Between a laser marker's arm and its scan head goes a hollow connecting piece. It holds the two faces 21 mm apart and parallel, and lines up the beam that passes through, 7 mm in diameter.

With the beam as centre: both the arm's front plate and the head's rear wall are 10 mm thick and have a 24 mm reamed hole. Both can take a 3 mm locating pin in a slot 22 mm to the right. The screws are M4. They go in from inside the arm, where a bracket 24 mm wide stands centred in front of the plate, and they end in threads in the head's wall.

A cable plug crosses the same gap; its near side is 31.5 mm to the right.

The head weighs about 2 kg, with its centre some 63 mm beyond its rear wall. It must come back in line after a repair. We need 200 a year.

Centring is the main task, and everything central is round, so the part is turned from 6061. Spigots 3 mm long at both ends fit the 24 mm holes with 0.05 mm of play. The 16 mm bore leaves 4.5 mm round the beam.

The flange is 60 mm across, which keeps it 1.5 mm from the plug. Inside that, four M4 clearance holes stand at ±19 mm across and ±14 mm up and down. A hex key therefore passes beside the 24 mm bracket. An M4 × 40 screw runs through 10 + 21 mm and has 9 mm left for the head's wall.

Spigots alone would let the head rotate about the beam. A 3 mm pin pressed into each face, 22 mm from the centre, stops that; each stands out 4 mm.

The head's weight gives 2 × 9.81 × 0.084 = 1.6 N m, about 60 N over the 28 mm between upper and lower screws.

The model, in CadQuery:

```python
"""Head flange. The beam is the z axis, from the arm's face at z = 0 to the head's at z = 21; seen from the head, x is to the right and y is up."""

import cadquery as cq

CLEARANCE = {3: 3.4, 4: 4.5, 5: 5.5, 6: 6.6}
DRILL_POINT = 0.3  # a 118 degree point, in diameters
LEAD_IN = 0.5


def pin_seats(x, length):
    """Blind holes for the small dowels, reamed down to the drill's point."""
    r, depth = PIN_PRESS / 2, DOWEL_L - DOWEL_OUT + 0.5
    seat = (
        cq.Workplane("XZ", origin=(x, 0, 0))
        .polyline([(0, 0), (r + LEAD_IN, 0), (r, LEAD_IN), (r, depth), (0, depth + DRILL_POINT * PIN_PRESS)])
        .close()
        .revolve(360, (0, 0), (0, 1))
    )
    return seat, seat.mirror("XY", (0, 0, length / 2))


DOWEL_L = 10
DOWEL_OUT = 4
PIN_PRESS = 2.98
BEAM_BORE = 16
FLANGE_D, FLANGE_L, FLANGE_PIN_X, SPIGOT_D, SPIGOT_L, SPIGOT_PLAY = 60, 21, 22, 24, 3, 0.05
FLANGE_HOLES = (2 * 19, 2 * 14)  # wide enough for a key to pass beside the 24 mm bracket

spigot = (
    cq.Workplane("XY", origin=(0, 0, -SPIGOT_L))
    .circle((SPIGOT_D - SPIGOT_PLAY) / 2)
    .extrude(FLANGE_L + 2 * SPIGOT_L)
    .faces("<Z or >Z")
    .edges()
    .chamfer(LEAD_IN)
)

flange = (
    cq.Workplane("XY")
    .circle(FLANGE_D / 2)
    .extrude(FLANGE_L)
    .faces("<Z or >Z")
    .edges()
    .chamfer(LEAD_IN)
    .union(spigot)
    .faces(">Z")
    .workplane(origin=(0, 0, 0))
    .hole(BEAM_BORE)
    .rarray(*FLANGE_HOLES, 2, 2)
    .hole(CLEARANCE[4])
)
for seat in pin_seats(FLANGE_PIN_X, FLANGE_L):
    flange = flange.cut(seat)

result = flange
```
